Inside our hollow rubber bumpers a contact liner has to be squeezed by a push on the nose. Without backing, the rubber simply folds and the liner reacts late. I need the filler that backs it, four to a bumper.

Distances run forward from the bumper's mounting face, and sideways from its middle. A flat steel clamp bar, 40 mm wide and 860 long, has its front face at 19 mm. The liner's inner surface is a half round of 27 mm radius, centred 60 mm out. Three M6 screws with 10 mm heads stand on the bar, at the middle and 240 mm to each side, and are reached with a key from the front. A 5 mm lead rises 460 mm from the middle, at one end.

After the liner has tripped, the nose may travel another 25 mm and must come back. 960 a year.

The filler must touch the liner from the start and then give way easily, so it is soft foam that fills the whole depth from bar to liner. Its section is a D: 54 mm wide, flat at the bar, and rounded at 27 mm radius to fit the liner. That makes it 68 mm deep, so 25 mm of overtravel squeezes it by little more than a third and it can spring back.

One long piece would bury the screws. Blocks 200 mm long fit between them, centred 120 and 350 mm to each side of the middle. That leaves at least 10 mm from each screw's axis for its head and key, and the outer blocks end at 450, short of the lead.

The profile is extruded and sawn square, so all the blocks are the same. Each is glued to the clamp bar.

The part in CadQuery (millimetres):

```python
"""Bumper core. Soft foam from the clamp bar to the liner: a push on the nose squeezes the liner against it at once, and then it gives the overtravel."""

import cadquery as cq

BUMPER_TALL = 100
BUMPER_DEEP = 110
BUMPER_WALL = 15
LINER_T = 8
BAR_T = 5
SLEEVE_L = 14
CORE_L = 200
NOSE_AT = BUMPER_DEEP - BUMPER_TALL / 2


def d_section(inset, plane="YZ", back=None):
    """The bumper's D, inset from its outside."""
    r, back = BUMPER_TALL / 2 - inset, inset if back is None else back
    return (
        cq.Workplane(plane)
        .moveTo(-r, NOSE_AT)
        .lineTo(-r, back)
        .lineTo(r, back)
        .lineTo(r, NOSE_AT)
        .threePointArc((0, NOSE_AT + r), (-r, NOSE_AT))
        .close()
    )


core = d_section(BUMPER_WALL + LINER_T, back=SLEEVE_L + BAR_T).extrude(CORE_L / 2, both=True)

result = core
```
